- Pivots a small camera between two cheeks and takes the tilt drive. The same piece must fit left and right: 400,000 a year.
- Datum: tilt axis along x, x 0 in the camera's middle; y toward the view, z up.
- Camera side face at x 12.8. Its two halves close on the drum at y 0 and must hold it against turning with 7 mN m.
- Cheek: inner face at x 18.2, bearing bore 4.8 mm from there to x 20.2, free room behind it to about x 21.
- Drive link, PA6, 1.6 mm thick, at x 13.2 to 14.8. It runs to the rear and stays parallel to y. Its eye is made for a 1.5 mm pin, 5.9 mm from the axis, up and to the rear at 45°. On the other side a spring hook sits on that pin.
- Servo's peak torque 7 mN m; tilt 90°.
- The gap between camera and cheek should look closed.

Peg, disc, crank pin and journal are one PA6 moulding, drawn along its axis. Nylon wears well in the cheek's bearing. The link is nylon too, a pair that wears faster, but a full tilt slides its eye only 1.2 mm round the pin, with 1.68 N / (1.5 x 1.6 mm) = 0.7 MPa at most, so it will do here.

The square peg, 3.8 mm across, stands on a corner, so the camera's halves grip it with plain V seats. It also lets one drum serve both sides: the crank pin lies at 45°, and a square fits again after a quarter turn.

At both ends of the tilt the pin stands at 45°, and the link's lever is only 5.9 mm x sin 45° = 4.17 mm. The pin then carries 7 mN m / 4.17 mm = 1.68 N. With the link's middle 1.0 mm from the disc, that bends it with 1.68 / 0.33 = 5.1 MPa, little for nylon. It ends at x 12.9, 0.1 mm from the camera, so the link can't slip off.

A disc of 7 mm radius fills the gap outboard of the link and ends 0.3 mm short of the cheek. It is dished from outside to a 1.1 mm floor, to avoid a thick lump. The 4.6 mm journal has 0.2 mm of play, and a 2.2 mm bore keeps its wall even.

The part in build123d (millimetres):

```python
"""Trunnion drum. A trunnion along x: square peg, collar, dished disc with the crank pin, hollow journal."""

import math
from build123d import *

DRAFT = 1.0
RIB_DRAFT = 0.6
CAMERA_PAD_X = 12.8
DRUM_R, DRUM_X, DRUM_PEG, DRUM_COLLAR_D, DRUM_BORE, JOURNAL_D, JOURNAL_X = 7.0, (15.0, 17.9), 3.8, 5.6, 2.2, 4.6, 20.4
CRANK_R = 5.9
CRANK_ANGLE = 135
CRANK_PIN_D = 1.5
LINK_X = (13.2, 14.8)


def tan(angle):
    return math.tan(math.radians(angle))


def polar(radius, angle):
    return radius * math.cos(math.radians(angle)), radius * math.sin(math.radians(angle))


def rounded(points, radii=0):
    """A closed outline with rounded corners."""
    radii = radii if isinstance(radii, list) else [radii] * len(points)
    corners, edges = [], []
    for a, b, c, radius in zip([points[-1], *points], points, [*points[1:], points[0]], radii):
        corner = Vector(b)
        if not radius:
            corners.append([corner])
            continue
        back, ahead = (Vector(a) - corner).normalized(), (Vector(c) - corner).normalized()
        half = math.radians(back.get_angle(ahead)) / 2
        run, middle = radius / math.tan(half), (back + ahead).normalized() * radius * (1 / math.sin(half) - 1)
        corners.append([corner + back * run, corner + middle, corner + ahead * run])
    for this, following in zip(corners, [*corners[1:], corners[0]]):
        if len(this) == 3:
            edges.append(Edge.make_three_point_arc(*this))
        edges.append(Edge.make_line(this[-1], following[0]))
    return Wire(edges)


def post(x, y, d, z0, z1, draft=RIB_DRAFT):
    """A round boss or core pin of diameter d at z0, which narrows toward z1."""
    plane, height = Plane((x, y, z0), x_dir=(1, 0, 0), z_dir=(0, 0, math.copysign(1, z1 - z0))), abs(z1 - z0)
    if not draft:
        return Solid.make_cylinder(d / 2, height, plane)
    return Solid.make_cone(d / 2, d / 2 - height * tan(draft), height, plane)


def across_x(points, x0, x1):
    """A side profile (y, z) drawn out along x."""
    return Solid.extrude(Face(Plane.YZ.offset(x0) * (points if isinstance(points, Wire) else rounded(points))), (x1 - x0, 0, 0))


def round_x(y, z, d, x0, x1, draft=0.0):
    """A pin or bore along x."""
    return Plane.YZ * post(y, z, d, x0, x1, draft)


def diamond(across, x0, x1):
    """A square along x that stands on a corner."""
    half = across / math.sqrt(2)
    return across_x([(half, 0), (0, half), (-half, 0), (0, -half)], x0, x1)


def crank_pin(root, tip):
    chamfer_x = tip - math.copysign(0.3, tip - root)
    return round_x(*polar(CRANK_R, CRANK_ANGLE), CRANK_PIN_D, root, chamfer_x) + round_x(*polar(CRANK_R, CRANK_ANGLE), CRANK_PIN_D, chamfer_x, tip, 45)


inner, outer = DRUM_X
with BuildPart() as drum:
    add(round_x(0, 0, 2 * DRUM_R, inner, outer, 3))
    add(round_x(0, 0, 2 * DRUM_R - 2.0, outer + 0.1, inner + 1.1, 3), mode=Mode.SUBTRACT)
    add([round_x(0, 0, JOURNAL_D + 1.4, outer + 0.15, inner + 0.5, -DRAFT), round_x(0, 0, JOURNAL_D, outer, JOURNAL_X - 0.3),
         round_x(0, 0, JOURNAL_D, JOURNAL_X - 0.3, JOURNAL_X, 45), round_x(0, 0, DRUM_COLLAR_D, CAMERA_PAD_X, inner + 0.5)])
    add(diamond(DRUM_PEG, CAMERA_PAD_X - 2.4, LINK_X[0]))
    add(crank_pin(inner + 0.5, CAMERA_PAD_X + 0.1))
    add([round_x(0, 0, DRUM_BORE, inner + 0.5, end, -RIB_DRAFT) for end in (10, JOURNAL_X + 1)], mode=Mode.SUBTRACT)

result = drum.part
```
